A truck's 290 kg battery sits in a well, held on all sides but not from above. Two holders, 400 a year in all, must keep its rim down against a jolt as large as its own weight, 1.4 kN each, and come off from the front for a battery change. Taking the partition's front face and the rim's height as datum, the rim is a steel wall 4 thick that starts 9 behind that face, the partition ends 50 below the rim, and it offers two M6 threads one above the other, 70 and 95 down; rim height varies by up to 3 either way.

The clamp is an angle that stands on the partition's front face and hooks over the rim. Its foot reaches 38 back, well past the rim's 4 mm wall. The inside bend of 6 ends 3 before the rim, so the foot lies flat on it.

Two upright slots, 6.6 wide, give 3 of travel each way. The fitter lets the clamp down onto the rim and then tightens the screws. The clamp is held by friction: two M6 screws at 8 kN each, at 0.15, hold 2.4 kN against the 1.4 asked.

The clamp is 60 wide and 5 thick. Its weakest section, at the slots, sees 1,420 x 13.5 / 222 = 86 MPa, so mild steel S235 will do. It is laser-cut with its slots, bent once and zinc plated, which stands up to being screwed and unscrewed better than paint.

The model, in CadQuery:

```python
"""Battery clamp. Its origin lies on the partition's front face, at the height of the battery's rim."""

import cadquery as cq

CLEAR = {3: 3.4, 4: 4.5, 5: 5.5, 6: 6.6, 8: 9, 10: 11, 12: 13.5, 16: 17.5}  # clearance holes, ISO 273
PLATE = 8
BATTERY_Z = 160
BATTERY = (284, 624, 627)
BATTERY_TOP = BATTERY_Z + PLATE + BATTERY[2]
CLAMP_T = 5
CLAMP_R = 6
CLAMP_SCREWS = (700, 725)
CLAMP_SET = 3

bottom = CLAMP_SCREWS[0] - BATTERY_TOP - 15

clamp = (
    cq.Workplane("XZ")
    .polyline([(0, bottom), (0, 0), (38, 0), (38, CLAMP_T), (-CLAMP_T, CLAMP_T), (-CLAMP_T, bottom)])
    .close()
    .extrude(30, both=True)
    .edges("|Y").edges(cq.selectors.NearestToPointSelector((0, 0, 0)))
    .fillet(CLAMP_R)
    .edges("|Y").edges(cq.selectors.NearestToPointSelector((-CLAMP_T, 0, CLAMP_T)))
    .fillet(CLAMP_R + CLAMP_T)
)

# slots let it down onto the rim
slots = (
    cq.Workplane("YZ")
    .pushPoints([(0, z - BATTERY_TOP) for z in CLAMP_SCREWS])
    .slot2D(2 * CLAMP_SET + CLEAR[6], CLEAR[6], 90)
    .extrude(-CLAMP_T)
)

result = clamp.cut(slots)
```
